A long shaft turns a paint robot's hollow wrist from a gear near its elbow. Distances are from the wrist hub's shoulder, rearward.
- Front: hub spigot 106.8 mm across and 18 mm long, with four M5 threads 9 mm back.
- Rear: splined end piece with its shoulder at 1,239 mm; a spigot of 106.8 mm reaches 25 mm forward, with two opposite 4 mm pin holes 13 mm in. The M5 threads start 22.5° from these.
- Another shaft, 90 mm across, turns inside it; the arm's wall is 65 mm from the axis.
- Peak torque 180 N m, reversing; up to 415°/s.
- Little weight and little wind-up.
- 300 a year.

Stiffness in twist grows with the cube of the radius, so a wide, thin tube is right. I use drawn 6061, 110 mm outside with a 1.5 mm wall. It weighs 1.7 kg, where steel of the same size would weigh three times as much. At 180 N m the shear is 6.5 MPa and the wind-up 0.33°. The inner shaft keeps 8.5 mm of air, and the arm's wall 10 mm.

The 107 mm bore leaves 0.1 mm round each spigot for adhesive. At the shorter, front joint the bond carries 180,000/(2π × 53.4² × 18) = 0.56 MPa, which an epoxy can stand. Screws and pins back it up.

So the work is a saw cut to 1,239 mm and six cross holes from a jig: four of 5.1 mm in front and two reamed 4 mm behind. No turning is needed on so long and thin a piece.

The part in CadQuery (millimetres):

```python
"""Axis 4 tube. z runs forward along its axis; the wrist hub's shoulder is at z = -123."""

import cadquery as cq

FOREARM_LENGTH = 1620
WRIST_NECK = 80
ROOT = 322
DRIVE_TUBES, DRIVE_WALL = {4: 110, 5: 90, 6: 70}, {4: 1.5, 5: 2.5, 6: 1.5}  # precision-drawn cylinder tube, bore H11
TUBE_FRONTS, TUBE_SCREWS = {4: -123, 5: -142, 6: -113}, {4: -132, 5: -151, 6: -170}  # z of the tubes' front ends and of their screws
TUBE_SCREW_TURN = {4: 22.5, 5: 67.5, 6: 22.5}
CASE_LENGTH = 81
CASE_Z = ROOT - CASE_LENGTH
TUBE_GEAR_HUB = 20
SPLINE_Z = {4: 9, 5: 11, 6: 6}  # the splines enter one after the other, 5 apart: 4, 6, 5
TUBE_GEAR_Z = {n: CASE_Z + 2 + TUBE_GEAR_HUB * (6 - n) for n in DRIVE_TUBES}
SPLINE_COLLAR = 46
SPLINE_PIN_Z = 59


def drive_tube_ends(axis):
    return TUBE_GEAR_Z[axis] + SPLINE_Z[axis] + SPLINE_COLLAR - FOREARM_LENGTH - WRIST_NECK, TUBE_FRONTS[axis]


def cross_drill(axis, z, d, angle=0):
    """A drill right through both walls of the tube."""
    drill = cq.Workplane("YZ", origin=(0, 0, z)).circle(d / 2).extrude(DRIVE_TUBES[axis] / 2 + 1, both=True)
    return drill.rotate((0, 0, 0), (0, 0, 1), angle)


axis = 4

rear, front = drive_tube_ends(axis)
tube = (
    cq.Workplane("XY", origin=(0, 0, rear))
    .circle(DRIVE_TUBES[axis] / 2)
    .circle(DRIVE_TUBES[axis] / 2 - DRIVE_WALL[axis])
    .extrude(front - rear)
)

# hub screws
for turn in (0, 90):
    tube = tube.cut(cross_drill(axis, TUBE_SCREWS[axis], 5.1, TUBE_SCREW_TURN[axis] + turn))

# cross pins
tube = tube.cut(cross_drill(axis, rear - SPLINE_COLLAR + SPLINE_PIN_Z, 4))

result = tube
```
